This shaft carries one cleaning pad of a window robot. Zero is the underside of the lower bearing, up is positive. Two 688 bearings (8 x 16 x 5) sit at 0 to 5 and 20 to 25 mm. Between them a nylon gear, its hub from 8.5 to 19.2 mm, drives the shaft with up to 2.5 N m. Below zero comes the pad's steel hub, down to -9.3 mm; it must bear on the lower bearing's inner ring and come off for service with one tool. Gear and hub will be made to suit your shaft.

Suction presses the pad upward with 60 N. When someone yanks the pad down, the chassis should catch the shaft: it has a ring there with a 10.4 mm hole, its top at 6.6 mm. Splashes reach the lower end. Make it for 100,000 a year.

Torque enters at the gear and leaves at the hub, and both are separate pieces, so I use squares: 8.2 mm for the soft nylon, which needs the larger flats, and 6 mm for the steel hub. The lower one is the weakest section. With its M3 hole, 2.5 N m gives about 58 MPa in torsion, well within 303 stainless, which also stands the splashes.

An M3 thread in the lower end lets one screw pull the hub up against the bearing's inner ring, while a 9.8 mm shoulder holds the ring from above. The shaft ends at -7.5 mm.

Over the shoulder an 11.4 mm collar stands 0.2 mm above the chassis's ring. It runs free, but lands there when the pad is yanked.

The journals are 8 mm, 20 mm between bearing centres. All round faces are turned from bar; the two squares are milled afterwards.

CAD program (CadQuery, mm):

```python
"""Output shaft. Two journals for 688 bearings, a square for the gear, and a square with an M3 thread for the wheel's hub. Its collar lands on the chassis if the pad is pulled hard.
Heights here count from the window glass: the brief's zero, the underside of the lower bearing, lies at 17."""

import cadquery as cq

BEARING = (8, 16, 5)
LOWER_BEARING_Z, UPPER_BEARING_Z = 17, 37
SHAFT_Z, SHAFT_TOP_Z, SHOULDER_D, COLLAR_D, COLLAR_Z0 = 9.5, 41.5, 9.8, 11.4, 23.8
WHEEL_SQUARE, WHEEL_SQUARE_Z = 6, 17.2
GEAR_SQUARE, GEAR_SEAT_Z = 8.2, (25.5, 36.2)
TAP_DEPTH = 7.5
TAP_DRILL = 2.5
TAP_DRILL_DEPTH = 9.5


def turned(points):
    """A solid turned about the Z axis from an upright section through (radius, height) points."""
    return cq.Workplane("XZ").polyline(points).close().revolve(360, (0, 0), (0, 1))


LOWER_SEAT_TOP = LOWER_BEARING_Z + BEARING[2]
JOURNAL_R = BEARING[0] / 2
SHAFT_PROFILE = [(JOURNAL_R - 0.5, SHAFT_Z), (JOURNAL_R, SHAFT_Z + 0.5), (JOURNAL_R, LOWER_SEAT_TOP), (SHOULDER_D / 2, LOWER_SEAT_TOP), (SHOULDER_D / 2, COLLAR_Z0), (COLLAR_D / 2, COLLAR_Z0),
                 (COLLAR_D / 2, GEAR_SEAT_Z[1]), (SHOULDER_D / 2, UPPER_BEARING_Z), (JOURNAL_R, UPPER_BEARING_Z), (JOURNAL_R, SHAFT_TOP_Z - 0.5), (JOURNAL_R - 0.5, SHAFT_TOP_Z)]

shaft = turned([(0, SHAFT_Z), *SHAFT_PROFILE, (0, SHAFT_TOP_Z)])

for flats, z0, z1 in ((WHEEL_SQUARE, SHAFT_Z, WHEEL_SQUARE_Z), (GEAR_SQUARE, GEAR_SEAT_Z[0], UPPER_BEARING_Z)):
    shaft = shaft.cut(cq.Workplane("XY", origin=(0, 0, z0)).circle(COLLAR_D).rect(flats, flats).extrude(z1 - z0))

# The M3 thread's bore, with a chamfer at its mouth and the cone that a drill leaves at its end
shaft = shaft.cut(turned([
    (0, SHAFT_Z),
    (3 / 2 + 0.3, SHAFT_Z),
    (3 / 2, SHAFT_Z + 0.3),
    (3 / 2, SHAFT_Z + TAP_DEPTH),
    (TAP_DRILL / 2, SHAFT_Z + TAP_DEPTH),
    (TAP_DRILL / 2, SHAFT_Z + TAP_DRILL_DEPTH),
    (0, SHAFT_Z + TAP_DRILL_DEPTH + 0.3 * TAP_DRILL),
]))

result = shaft
```
